We need the front end of an 18 kg servo motor, 4,000 a year. Measure from the mounting face, plus toward the rear.

- Machine: 130 j6 pilot, 3.5 mm high; four 11 mm holes on a 165 mm circle, on the diagonals of a 140 mm square.
- Housing: its end lies at 17 mm, with a 130 H7 bore 8 mm deep and eight M6 threads on a 142 mm circle, 15° either side of the diagonals. The M6 × 20 screws go in from the front and must lie below the face.
- Shaft seal: 52 × 7 mm, starting at 4.5 mm, pressed in from the front.
- Bearing: 72 mm outside, from 16 to 33 mm. A plate with four M5 × 12 screws on an 85 mm circle, on the diagonals, clamps it from behind.
- Shaft: 35 mm, with a circlip from 14.5 to 16 mm that holds the bearing's inner ring. It goes on from the front, before the seal.

The bearing brings 1,250 N radially and up to 400 N axially. The joint to the housing must be IP65.

A gravity die casting in A356 puts metal only where the loads run, and its few precise faces are turned. A recess 11 mm deep from the pilot's face leaves a 6.5 mm web, and eight ribs tie the bearing hub to the rim.

The bearing seat is K6 and ends 0.25 mm short of the bearing's rear face, so the plate presses on the ring and not on the hub. A 2.5 mm ledge stops the seal before it can touch the bearing.

The M6 heads sit 10 mm deep, which leaves 7 mm under them and 13 mm of screw in the housing. Their bores cut into the pilot's edge, so the pilot has 20 mm reliefs there. The rear spigot is 129.95 mm across with a groove for a 2 mm O-ring. Four blind M6 holes and three small holes in the recess also face the front.

The part in build123d (millimetres):

```python
"""Front flange."""

from functools import cache
from math import cos, radians, sin, tan
from build123d import *

FRAME = 140
LEAD_IN = 0.5
STOCK = 1.2
DRAFT = 1.5
CAST_FILLET = 1.5
CLEARANCE = {4: 4.5, 5: 5.5, 6: 6.6}
TAP_DRILL = {3: 2.5, 4: 3.3, 5: 4.2, 6: 5, 12: 10.2}
PITCH = {3: 0.5, 4: 0.7, 5: 0.8, 6: 1, 12: 1.75}
DRILL_POINT = 140
FLANGE_T, FLANGE_CORNER = 17, 11
PILOT_D, PILOT_H = 130, 3.5  # IEC 60072 FF165, j6
MOUNT_CIRCLE, MOUNT_HOLE = 165, 11  # the circle is that of IEC 60072 FF165; the holes pass M10
RECESS_D, RECESS_FLOOR_D, RECESS_AT = 104, 98, 7.5
SEAL_HUB_D, SEAL_AT = 58, 4.5
SEAL_D = 52
SEAL_W = 7
SEAL_LEDGE_D, SEAL_LEDGE_T = 48, 2.5
TIE_CIRCLE, TIE_SPREAD, TIE_THREAD = 142, 15, 6
TIE_BORE, TIE_SEAT_AT, TIE_RELIEF = 13.5, 10, 20
JACK_CIRCLE, JACK_THREAD, JACK_RELIEF = 131.5, 6, 11
JACK_TAPPED = 9
FLOOR_CIRCLE, FLOOR_HOLE, FLOOR_HOLES = 76.5, 3.3, 3
FLOOR_HOLE_DEPTH = 4
FLANGE_WEB_AT, FRONT_HUB_D = 14, 84
FLANGE_RIBS, RIB_T, RIB_H = 8, 5, 8
CAP_GAP = 0.25
CAP_CIRCLE = 85
CAP_BOSS = 12
CAP_THREAD = 5
CAP_TAPPED = 10
SPIGOT_D, SPIGOT_BORE, SPIGOT_L, SPIGOT_PLAY = 130, 120, 7, 0.05
GROOVE_DEPTH = 1.6
GROOVE_W = 2.65
GROOVE_FROM = 2
FRONT_D = 72
FRONT_W = 17
FRONT_AT = 16
FRONT_SHOULDER_D, FRONT_HUB_AT = 65, FRONT_AT + FRONT_W - CAP_GAP
BASE = (Align.CENTER, Align.CENTER, Align.MIN)
TOP = (Align.CENTER, Align.CENTER, Align.MAX)


def polar(radius, angle):
    return radius * cos(radians(angle)), radius * sin(radians(angle))


def lean(depth, draft=DRAFT):
    """What a drafted wall loses over this depth."""
    return depth * tan(radians(draft))


DIAGONALS = (45, 135, 225, 315)
MOUNT_SPOTS = [polar(MOUNT_CIRCLE / 2, a) for a in DIAGONALS]
JACK_SPOTS = [polar(JACK_CIRCLE / 2, a) for a in DIAGONALS]
TIE_SPOTS = [polar(TIE_CIRCLE / 2, a + side * TIE_SPREAD) for a in DIAGONALS for side in (-1, 1)]
FLOOR_SPOTS = [polar(FLOOR_CIRCLE / 2, 180 + k * 360 / FLOOR_HOLES) for k in range(FLOOR_HOLES)]
CAP_SPOTS = [polar(CAP_CIRCLE / 2, a) for a in DIAGONALS]


def outline(points, plane=Plane.XY):
    """A closed sketch through (u, v) or (u, v, radius) corners."""
    with BuildSketch() as sketch:
        Polygon(*[p[:2] for p in points], align=None)
        for u, v, *radius in points:
            if radius:
                fillet(sketch.vertices().sort_by_distance((u, v, 0))[0], radius[0])
    return plane * sketch.sketch


def half_section(points):
    """The (radius, z) section of a round shape."""
    return outline(points, Plane.XZ)


def drilled(thread, tapped):
    """Full-diameter depth of the tap drill: the tap runs 1.5 pitches past the thread and keeps clear of the floor."""
    return tapped + 3 * PITCH[thread]


def point(diameter):
    return diameter / 2 / tan(radians(DRILL_POINT / 2))


@cache
def tapped_hole(thread, tapped):
    """The room of a blind tapped hole with a countersunk mouth, from z = 0 down."""
    r, core, deep = thread / 2, TAP_DRILL[thread] / 2, drilled(thread, tapped)
    with BuildPart() as hole:
        revolve(half_section([(0, 0), (r + LEAD_IN, 0), (r, -LEAD_IN), (r, -tapped), (core, -tapped), (core, -deep), (0, -deep - point(2 * core))]),
                Axis.Z)
    return hole.part


def facing_front(z):
    """A work plane at z whose holes run toward the rear."""
    return Plane((0, 0, z), x_dir=(1, 0, 0), z_dir=(0, 0, -1))


def spigot(diameter, seat, way):
    """A spigot's outline from its tip to its seat at z = seat, without the groove; it points along way."""
    r, tip = (diameter - SPIGOT_PLAY) / 2, seat + way * SPIGOT_L
    return [(r - LEAD_IN, tip), (r, tip - way * LEAD_IN), (r, seat)]


def groove_middle(seat, way):
    return seat + way * (GROOVE_FROM + GROOVE_W / 2)


def ring_groove(diameter, seat, way):
    middle, root = groove_middle(seat, way), diameter / 2 - GROOVE_DEPTH
    return half_section([(root, middle - GROOVE_W / 2), (diameter / 2, middle - GROOVE_W / 2), (diameter / 2, middle + GROOVE_W / 2),
                         (root, middle + GROOVE_W / 2)])


def beyond(contour, r=None, z=None):
    """The section of what turning takes off: a contour, closed by way of a radius or a face that lies in the air."""
    (r0, z0), (r1, z1) = contour[0], contour[-1]
    way_back = [(r, z1), (r, z0)] if z is None else [(r1, z), (r0, z)]
    return half_section(contour + way_back)


SWING = FRAME * 0.7  # a radius clear of the corners
FLANGE_FACE = [(RECESS_D / 2 - 2, -PILOT_H), (PILOT_D / 2 - LEAD_IN, -PILOT_H), (PILOT_D / 2, LEAD_IN - PILOT_H), (PILOT_D / 2, 0), (SWING, 0)]
FLANGE_BACK = [(SPIGOT_BORE / 2 - 1, FLANGE_T + SPIGOT_L), *spigot(SPIGOT_D, FLANGE_T, 1), (SWING, FLANGE_T)]
SEAL_SEAT = [(SEAL_HUB_D / 2 + 1, SEAL_AT - 1), (SEAL_HUB_D / 2 + 1, SEAL_AT), (SEAL_D / 2 + LEAD_IN, SEAL_AT), (SEAL_D / 2, SEAL_AT + LEAD_IN),
             (SEAL_D / 2, SEAL_AT + SEAL_W), (SEAL_LEDGE_D / 2 - 2, SEAL_AT + SEAL_W)]
LEDGE_END_AT = SEAL_AT + SEAL_W + SEAL_LEDGE_T
FRONT_SEAT = [(CAP_CIRCLE / 2 + CAP_BOSS / 2 + 1, FRONT_HUB_AT), (FRONT_D / 2 + LEAD_IN, FRONT_HUB_AT), (FRONT_D / 2, FRONT_HUB_AT - 2 * LEAD_IN),
              (FRONT_D / 2, FRONT_AT), (FRONT_SHOULDER_D / 2, FRONT_AT), (FRONT_SHOULDER_D / 2, LEDGE_END_AT), (SEAL_LEDGE_D / 2, LEDGE_END_AT),
              (SEAL_LEDGE_D / 2, SEAL_AT + SEAL_W - 2)]


def flange_casting():
    """The front flange as it leaves the die, which parts at the mounting face."""
    pilot, hub, rim, tip = PILOT_D / 2 + STOCK, FRONT_HUB_D / 2, SPIGOT_BORE / 2, FLANGE_T + SPIGOT_L + STOCK
    seal, seat, ledge = SEAL_D / 2 - STOCK, FRONT_D / 2 - STOCK, SEAL_LEDGE_D / 2 - STOCK
    floor, end = SEAL_AT + SEAL_W - STOCK, FRONT_HUB_AT + STOCK
    shoulder, apron = FRONT_SHOULDER_D / 2 - STOCK, PILOT_D / 2 + 4
    with BuildPart() as casting:
        with BuildSketch(Plane.XY.offset(-STOCK)):
            RectangleRounded(FRAME, FRAME, FLANGE_CORNER)
        extrude(amount=FLANGE_T + 2 * STOCK, taper=DRAFT)
        Cylinder(rim + 2, 3 * FLANGE_T, mode=Mode.SUBTRACT)
        revolve(half_section([
            (seal, SEAL_AT - STOCK), (SEAL_HUB_D / 2 - lean(3, 5), SEAL_AT - STOCK), (SEAL_HUB_D / 2, RECESS_AT, 1),
            (RECESS_FLOOR_D / 2, RECESS_AT, CAST_FILLET), (RECESS_D / 2, -PILOT_H - STOCK), (pilot, -PILOT_H - STOCK),
            (pilot + lean(SPIGOT_L), -STOCK, CAST_FILLET), (apron, -STOCK), (apron, FLANGE_T + STOCK),
            (pilot + lean(SPIGOT_L), FLANGE_T + STOCK, CAST_FILLET), (pilot, tip), (rim, tip),
            (rim - lean(tip - FLANGE_WEB_AT, 3), FLANGE_WEB_AT, 2 * CAST_FILLET),
            (hub + lean(end - FLANGE_WEB_AT, 2), FLANGE_WEB_AT, 2 * CAST_FILLET), (hub, end), (seat, end),
            (seat - lean(end - FRONT_AT, 2), FRONT_AT + STOCK, CAST_FILLET), (shoulder, FRONT_AT + STOCK),
            (shoulder - 1, LEDGE_END_AT + STOCK, CAST_FILLET), (ledge, LEDGE_END_AT + STOCK), (ledge - lean(5, 3), floor),
            (seal - lean(SEAL_W, 3), floor, 1)]), Axis.Z)
        with BuildSketch(Plane.XY.offset(FLANGE_WEB_AT - 1)):
            with PolarLocations((hub + rim) / 2, FLANGE_RIBS):
                Rectangle(rim - hub + 4, RIB_T)
        extrude(amount=RIB_H + 1, taper=2 * DRAFT)
        fillet(casting.edges(Select.NEW), CAST_FILLET)
        # Bosses for the screws of the plate that clamps the bearing
        with BuildSketch(Plane.XY.offset(FLANGE_WEB_AT - 1)):
            with Locations(*CAP_SPOTS):
                Circle(CAP_BOSS / 2 + lean(end - FLANGE_WEB_AT + 1, 2))
        extrude(amount=end - FLANGE_WEB_AT + 1, taper=2)
    return casting.part


with BuildPart() as flange:
    add(flange_casting())
    revolve(beyond(FLANGE_FACE, z=-2 * PILOT_H), Axis.Z, mode=Mode.SUBTRACT)
    revolve(beyond(SEAL_SEAT, z=0), Axis.Z, mode=Mode.SUBTRACT)
    revolve(beyond(FLANGE_BACK, z=FRONT_HUB_AT), Axis.Z, mode=Mode.SUBTRACT)
    revolve(beyond([(FRONT_SEAT[0][0], FRONT_HUB_AT + 2), *FRONT_SEAT], r=0), Axis.Z, mode=Mode.SUBTRACT)
    revolve(ring_groove(SPIGOT_D, FLANGE_T, 1), Axis.Z, mode=Mode.SUBTRACT)
    with Locations((0, 0, FRONT_HUB_AT)), Locations(*CAP_SPOTS):
        add(tapped_hole(CAP_THREAD, CAP_TAPPED), mode=Mode.SUBTRACT)
    with Locations(*MOUNT_SPOTS):
        Cylinder(MOUNT_HOLE / 2, FLANGE_T, align=BASE, mode=Mode.SUBTRACT)
    with Locations(*TIE_SPOTS):
        Cylinder(TIE_RELIEF / 2, PILOT_H, align=TOP, mode=Mode.SUBTRACT)
        Cylinder(TIE_BORE / 2, TIE_SEAT_AT, align=BASE, mode=Mode.SUBTRACT)
        Cylinder(CLEARANCE[TIE_THREAD] / 2, FLANGE_T, align=BASE, mode=Mode.SUBTRACT)
    with Locations(facing_front(0)), Locations(*JACK_SPOTS):
        Cylinder(JACK_RELIEF / 2, PILOT_H, align=BASE, mode=Mode.SUBTRACT)
        add(tapped_hole(JACK_THREAD, JACK_TAPPED), mode=Mode.SUBTRACT)
    with Locations((0, 0, RECESS_AT)), Locations(*FLOOR_SPOTS):
        Cylinder(FLOOR_HOLE / 2, FLOOR_HOLE_DEPTH, align=BASE, mode=Mode.SUBTRACT)

result = flange.part
```
